This part is the lower half of the fixed front portion of a right tail panel on an unmanned aircraft. Take the leading edge at the root as datum. The panel spans 490 mm; its leading edge runs from 0 to 186 mm aft, its hinge line from 218 to 315 mm and its trailing edge from 320 to 375 mm, with a symmetrical section 12% thick. A like upper half meets it at mid-height. Both are bonded to a plywood spar, to ribs and to a 4 mm plywood hinge spar centred 8.5 mm ahead of the hinge line, and a 25 mm glass tape is bonded behind their joint at the nose. The control surface behind turns 25° each way on hinge points at 50, 250 and 450 mm of span, with 6 mm wide knuckles; its nose starts 1.2 mm behind the hinge line and leans back 14°. A servo on a 68 × 80 mm cover is reached from below, centred at 167 mm of span and 88 mm ahead of the hinge line. The panel carries about 50 N, plus up to 4 N·m of twist from the servo. Sixty a year.

Weight this far aft upsets the balance, so the skin is a sandwich only 1 mm thick: two layers of light carbon cloth in epoxy on a 0.8 mm foam core. The cloth lies at 45°, because the closed skin's main work is to resist twist. It is laid up in a female mould, which gives the true outer surface.

The skin runs from the nose round to a rear wall at the hinge, so the panel forms a closed tube once the halves are bonded. That wall starts 1.2 mm ahead of the hinge line and leans forward by 14°. With the 14° of the moving nose this gives 28° of room for 25° of travel. The edge between skin and wall is rounded by 3 mm.

Three pockets, 9 mm wide, clear the hinge knuckles by 1.5 mm on each side. The servo opening is 69 × 81 mm, half a millimetre larger than its cover all round, with rounded corners.

CAD program (CadQuery, mm):

```python
"""Right tail lower skin.

It is drawn as a left skin and mirrored at the end, so the span runs from the root at x = 0 toward -x.
y runs aft, with the leading edge at the root at y = 1565; z runs up from mid-height.
"""

import math
import cadquery as cq

GLUE = 0.15  # bond line under a skin
RIM = 0.09  # each half skin stops this short of its parting plane
SKIN = 1
HINGE_GAP = 1.2  # from the hinge line to the wall on either side of it
SKIN_CORNER = 3
ROWS = ((0, 1565, 1783, 1885), (490, 1751, 1880, 1940))
THICKNESS = 0.12  # NACA 0012
BEVEL = 14
RIBS = (115, 219)
HINGES = (50, 250, 450)
POCKET = 9
POCKET_REACH = 9
SURFACE_ROD = 98
SERVO_MID = -10.1
ARM_Z = 20
COVER = (68, 80)
COVER_SEAT = -10.2
COVER_MID = -2


def chord_at(x):
    """Leading edge, hinge line and trailing edge at x."""
    root, tip = ROWS
    t = (x - root[0]) / (tip[0] - root[0])
    return [a + t * (b - a) for a, b in zip(root[1:], tip[1:])]


def foil_point(x, t, depth=0):
    """A point (y, z) of the NACA section at t squared of the chord, on the lower face, that deep under it."""
    lead, _, trail = chord_at(x)
    u = t * t
    half = 5 * THICKNESS * (0.2969 * t - 0.126 * u - 0.3516 * u ** 2 + 0.2843 * u ** 3 - 0.1036 * u ** 4)
    point = cq.Vector(lead + u * (trail - lead), -half * (trail - lead) - (SKIN + RIM) * u)
    if depth:
        way = (foil_point(x, t + 1e-4) - foil_point(x, t - 1e-4)).normalized()
        point += cq.Vector(-way.y, way.x) * depth
    return point


def foil_t(x, y, depth):
    lead, _, trail = chord_at(x)
    aim = y
    for _ in range(3):
        t = math.sqrt(max(aim - lead, 0.01) / (trail - lead))
        aim += y - foil_point(x, t, depth).x
    return t


def foil_z(x, y, depth=SKIN + GLUE):
    """That deep under the outside, or else at the bond line under the skin."""
    return foil_point(x, foil_t(x, y, depth), depth).y


def skin_line(x, depth):
    """Half a section, front to back: points of the foil, then the corner, wall and foot at the hinge line."""
    hinge = chord_at(x)[1]
    lean = math.tan(math.radians(BEVEL))
    foot = corner = cq.Vector(hinge - HINGE_GAP - depth * math.hypot(1, lean), -RIM)
    for _ in range(3):
        z = foil_z(x, corner.x, depth)
        corner = cq.Vector(foot.x - lean * abs(z), z)
    reach = SKIN_CORNER - depth
    wall = corner + (foot - corner).normalized() * reach
    edge = foil_t(x, corner.x - reach, depth)
    points = [foil_point(x, edge * k / 16, depth) for k in range(17)]
    points[0] += cq.Vector(0, -RIM)
    return points, corner, wall, foot


def section(x):
    """The outline between the outside and the inside of the skin."""
    points, corner, wall, foot = skin_line(x, 0)
    in_points, in_corner, in_wall, in_foot = skin_line(x, SKIN)
    parameters = list(range(len(points)))
    return (
        cq.Workplane("YZ", origin=(x, 0, 0))
        .spline(points, parameters=parameters)
        .bezier([points[-1], corner, wall])
        .lineTo(foot.x, foot.y)
        .lineTo(in_foot.x, in_foot.y)
        .lineTo(in_wall.x, in_wall.y)
        .bezier([in_wall, in_corner, in_points[-1]])
        .spline(in_points[::-1], parameters=parameters)
        .close()
        .val()
    )


def hinge_at(x):
    """On the hinge line, seen from above: x aft, y along it inboard."""
    root, tip = ROWS
    return cq.Plane(origin=(x, chord_at(x)[1], 0), xDir=(root[2] - tip[2], tip[0] - root[0], 0), normal=(0, 0, 1))


def horn_at():
    middle = sum(RIBS) / 2
    servo = hinge_at(middle).toWorldCoords((-SURFACE_ROD - SERVO_MID, ARM_Z - COVER_MID))
    return hinge_at(2 * middle - servo.x)


def cover_at():
    """The middle of the servo's cover, tipped to the slope of the lower skin, seen from above."""
    place = horn_at()
    middle = -SURFACE_ROD - SERVO_MID
    front, back = (foil_z(p.x, p.y) for p in (place.toWorldCoords((middle + x, ARM_Z)) for x in (-40, 40)))
    slope = math.atan2(back - front, 80)
    origin = place.toWorldCoords((middle - COVER_SEAT * math.sin(slope), ARM_Z - COVER_MID))
    return cq.Plane(origin=origin, xDir=place.xDir, normal=(0, 0, 1))


def punch(place, long, wide, corner):
    return cq.Workplane(place).box(long, wide, 120).edges("|Z").fillet(corner)


shape = cq.Workplane(obj=cq.Solid.makeLoft([section(row[0]) for row in ROWS], True))

# hinge pockets
for x in HINGES:
    shape = shape.cut(punch(hinge_at(x), 2 * POCKET_REACH, POCKET, 4.2))

# servo hatch
shape = shape.cut(punch(cover_at(), COVER[0] + 1, COVER[1] + 1, 5.5))

result = shape.mirror("YZ")
```
